Two concave mirrors in a spectrophotometer's monochromator each need an upright support that holds their tilting plate square to the bench, so 2,400 are needed a year. In mm, from the middle of the support's front plane at bench level, the plate is 50 wide, reaches from 30 to 75 high and floats 8 in front on three M3 adjusting screws at (-19, 69), (-19, 36) and (19, 36), each inside a spring that pushes with about 16 N. The bench has M3 threads 13 behind the front plane, 8 to either side of the middle; there is room for 22 behind that plane and 81 above the bench, and stray light must not be reflected.

A support like this is an upright and a foot at a right angle, and extruded angle brings that right angle along. So each stand is a 50 mm length sawn from an aluminium section of 75 x 20 x 4 mm, then drilled and anodised black against stray light. Milling it from solid would cut away most of the block.

The width and height match the plate's, so all three adjusting screws have metal behind them. At 75 mm high the stand stays 6 mm below the limit, and its 20 mm foot leaves 2 mm free behind.

The screws pass through 3.2 mm holes, and their heads bear on the back. Each spring pushes round its own screw, so the two forces cancel there and the 16 N does not bend the upright.

Two 3.4 mm holes in the foot take M3 screws into the bench. Small errors of direction that remain are taken up by the tilting plate.

The part in CadQuery (millimetres):

```python
"""Mirror stand."""

import cadquery as cq

BEAM = 55
STAND = (20, 75, 4)
MIRROR_STAND_W = 50
FOOT_SCREWS = [(-13, -8), (-13, 8)]
TILT_SCREWS = [(-19, 14), (-19, -19), (19, -19)]


def angle(section, width, screws=FOOT_SCREWS):
    """A length of angle whose upright faces +x at x = 0."""
    foot, high, wall = section
    profile = [(0, 0), (0, high), (-wall, high), (-wall, wall), (-foot, wall), (-foot, 0)]
    part = cq.Workplane("XZ").polyline(profile).close().extrude(width / 2, both=True)
    holes = cq.Workplane("XY").pushPoints(screws).circle(3.4 / 2).extrude(wall)
    return part.cut(holes)


tilt_holes = (
    cq.Workplane("YZ", origin=(0, 0, BEAM))
    .pushPoints(TILT_SCREWS)
    .circle(3.2 / 2)
    .extrude(-STAND[2])
)
stand = angle(STAND, MIRROR_STAND_W).cut(tilt_holes)

result = stand
```
